- A short post that hangs one level of a drone's store rack from the next.
- Datum: the top face of the rack plate, which is 5 mm thick with 6.6 mm holes.
- Four places: from the rack plate up to clamps, whose underside is at +59 mm. Each clamp has an M6 thread 16 mm deep, with a tube behind it that must not be touched.
- Two places: below the rack plate, down to a 5 mm stay plate whose top is at -64 mm. Here the thread is in a post standing on top of the rack plate, reached through the plate's hole.
- One design for all six. Plates are held from below by M6 x 16 screws.
- Pull: up to 150 N each, with vibration.
- 360 a year.

Both gaps are 59 mm, from 0 to +59 and from -64 to -5, so one length serves. The upper end needs a male thread and the lower end a female one.

The stud's length suits both places at 13 mm. In a clamp it stops 3 mm short of the tube. Below the rack it passes the 5 mm plate and still has 8 mm in the post above. The M6 thread starts after a 2 mm relief, 4.6 mm in diameter, so that the shoulder seats flat. At 150 N the relief sees only 9 MPa.

The body is 14 mm in diameter. Its shoulder therefore covers the 6.6 mm hole with plenty of face, and keeps the rack square. The lower end is tapped 16 mm deep; an M6 x 16 screw through a 5 mm plate uses 11 mm of it.

It is round but for two flats, so it is turned from 6061 bar, which is light and strong enough, and the flats are milled.

On an all-round body a spanner finds no hold, so the stud can't be tightened properly against vibration, nor the post held while the screw below it is turned. The post therefore has two flats, 12 mm across, from 25 to 35 mm above the lower end. They lie clear of the tapped hole, whose drill ends at 19 mm. Both threads go in with medium-strength thread locker, and the stud is tightened to 3 N m. That pulls the relief with about 2.5 kN, or 150 MPa, and with the twist some 200 MPa, where 6061-T6 yields at about 276 MPa. The 10 N m usual for a steel M6 would break it, so the post is held by its flats whenever the lower screw is turned.

The model, in build123d:

```python
"""Hanger."""

from build123d import *

PITCH = {3: 0.5, 4: 0.7, 5: 0.8, 6: 1, 8: 1.25, 10: 1.5}
CORE = {3: 2.5, 4: 3.3, 5: 4.2, 6: 5, 8: 6.8, 10: 8.5}  # tap drills
LEAD_IN = 0.5
POST_TAP = 16
BRACE_Z = 468
CLAMP_LOW = 26
RACK_Z = 383
HANGER_D = 14
HANGER_L = BRACE_Z - CLAMP_LOW - RACK_Z
HANGER_FLATS = (12, 25, 35)  # across, and their two ends; a spanner holds the post here
HANGER_STUD = 13  # goes in with thread locker, at 3 N m: its neck bears no more
STUD_NECK = 4.6
STUD_RELIEF = 2
UP = (Align.CENTER, Align.CENTER, Align.MIN)
CUT = Mode.SUBTRACT


def barrel(d, a, b, mode=Mode.ADD):
    """A cylinder from point a to point b, in the part that is being built."""
    with Locations(Plane(a, z_dir=Vector(b) - Vector(a))):
        Cylinder(d / 2, (Vector(b) - Vector(a)).length, align=UP, mode=mode)


def blind_tap(m, depth, at, way):
    """A tapped hole; the tap drill runs three pitches on."""
    barrel(m, at, Vector(at) + Vector(way) * depth, CUT)
    barrel(CORE[m], at, Vector(at) + Vector(way) * (depth + 3 * PITCH[m]), CUT)


def outline(points, plane=Plane.XY, radius=0):
    with BuildSketch(plane) as sketch:
        with BuildLine():
            Polyline(*points, close=True)
        make_face()
        if radius:
            fillet(sketch.vertices(), radius)
    return sketch.sketch


def turned(points):
    """A body of revolution about z, from radii and heights."""
    with BuildPart() as body:
        revolve(outline(points, Plane.XZ), Axis.Z)
    return body.part


r, neck, relief, end = HANGER_D / 2, STUD_NECK / 2, HANGER_L + STUD_RELIEF, HANGER_L + HANGER_STUD
with BuildPart() as post:
    add(turned([(0, 0), (r - LEAD_IN, 0), (r, LEAD_IN), (r, HANGER_L - LEAD_IN), (r - LEAD_IN, HANGER_L), (neck, HANGER_L), (neck, relief), (3, relief), (3, end - 3 + neck), (neck, end), (0, end)]))
    blind_tap(6, POST_TAP, (0, 0, 0), (0, 0, 1))
    across, low, high = HANGER_FLATS
    for s in (-1, 1):
        with Locations((0, s * (across + HANGER_D) / 2, (low + high) / 2)):
            Box(HANGER_D, HANGER_D, high - low, mode=CUT)

result = post.part
```
